- One of the function buttons in the middle of a toy robot's remote; 100,000 a year.
- x is from the remote's middle, y from its lower edge, heights from its seam.
- It works in a slanted hole with corners at (1.7, 24.7), (9.7, 24.7), (11.7, 31.5) and (3.5, 31.5). The panel's face is at 8.1, its inner side at 5.4.
- The hidden rim of the button below reaches up to y 23.1. A lamp shines through a 2.6 mm hole at (0, 32.1).
- A rubber dome under it, centred at (6.65, 28.1), has a 3 mm tip that rests at 7.85. It yields at about 1.6 N over 0.7 mm.
- Pressed by a child's fingertip, it must not sink below the panel, jam or fall out.

Travel sets the height: with 0.7 mm to go and the panel at 8.1, a top at 9.2 leaves the key 0.4 mm proud when it is pressed. The outline follows the slanted hole with 0.2 mm of play, and cannot turn in it.

I mould it in white ABS. A flange, 0.9 mm wide and 1.15 thick, runs all the way round under the panel and holds the key in. Toward the button below it ends at y 24.0, which leaves 0.9 mm between the two, and it stays clear of the lamp's hole.

The underside is hollow up to 7.8, where the dome's tip bears with 0.05 mm of preload. The walls are about 1.1 mm and the top 1.4, near enough alike to keep sink marks small on such a little face. The upper edge has a small bevel. Parting line and gate are both at the flange, out of sight.

The model, in build123d:

```python
"""Lower right key."""

import math
from build123d import *

DRAFT = 1.0
RIB_DRAFT = 0.6
REMOTE_CEILING = 5.4
KEY_Z = 9.2
KEY_CEILING = 7.8
KEY_FLANGE = 1.15
KEY_LOWER = [(2, 24.9, 1), (9.5, 24.9, 1), (11.4, 31.3, 1), (3.7, 31.3, 1)]


def outline(corners, inset=0.0, z=0.0):
    """The closed line through rounded corners, moved inward by inset (one size, or one for each edge)."""
    count = len(corners)
    insets = inset if isinstance(inset, (tuple, list)) else [inset] * count
    spots = [Vector(c[0], c[1], z) for c in corners]
    hand = math.copysign(1, sum(a.X * b.Y - b.X * a.Y for a, b in zip(spots, spots[1:] + spots[:1])))
    ways = [(b - a).normalized() for a, b in zip(spots, spots[1:] + spots[:1])]
    moved, radii, turns = [], [], []
    for k, corner in enumerate(corners):
        a, b = ways[k - 1], ways[k]
        sine = a.X * b.Y - a.Y * b.X
        turns.append(math.atan2(sine, a.dot(b)))
        moved.append(spots[k] + (b * insets[k - 1] - a * insets[k]) * (hand / sine))
        r = corner[2] if len(corner) > 2 else 0
        radii.append(r and max(r - (insets[k - 1] + insets[k]) / 2 * hand * math.copysign(1, sine), 0.25))
    runs = [r * math.tan(abs(t) / 2) for r, t in zip(radii, turns)]
    room = [min(1, 0.97 * (moved[(k + 1) % count] - moved[k]).length / max(runs[k] + runs[(k + 1) % count], 1e-9)) for k in range(count)]
    runs = [run * min(room[k - 1], room[k]) for k, run in enumerate(runs)]
    edges = []
    for k in range(count):
        start, after = moved[k] + ways[k] * runs[k], (k + 1) % count
        if runs[k]:
            edges.append(Edge.make_tangent_arc(moved[k] - ways[k - 1] * runs[k], ways[k - 1], start))
        edges.append(Edge.make_line(start, moved[after] - ways[k] * runs[after]))
    return Wire(edges)


def slope(angle):
    return math.tan(math.radians(angle))


def stepped(corners, *levels):
    """A ruled loft of one outline through levels (z, inset)."""
    return Solid.make_loft([outline(corners, inset, z) for z, inset in levels], ruled=True)


def block(corners, z0, z1, draft=RIB_DRAFT, inset=0.0):
    """The outline at z0, carried to z1 and growing on the way by the draft."""
    if not draft:
        return Solid.extrude(Face(outline(corners, inset, z0)), (0, 0, z1 - z0))
    return stepped(corners, (z0, inset), (z1, inset - abs(z1 - z0) * slope(draft)))


def key_cap(corners, top, bevel):
    cap = stepped(corners, (REMOTE_CEILING - KEY_FLANGE, 0), (top - bevel, 0.06), (top - bevel * 0.35, bevel * 0.5), (top, bevel * 1.3))
    return cap, block(corners, KEY_CEILING, REMOTE_CEILING - KEY_FLANGE - 1, DRAFT, 1.1)


corners = KEY_LOWER

cap, room = key_cap(corners, KEY_Z, 0.6)
with BuildPart() as key:
    with BuildSketch(Plane.XY.offset(REMOTE_CEILING)):
        make_face(outline(corners, -0.9).edges())
    extrude(amount=-KEY_FLANGE)
    add(cap)
    add(room, mode=Mode.SUBTRACT)

result = key.part
```
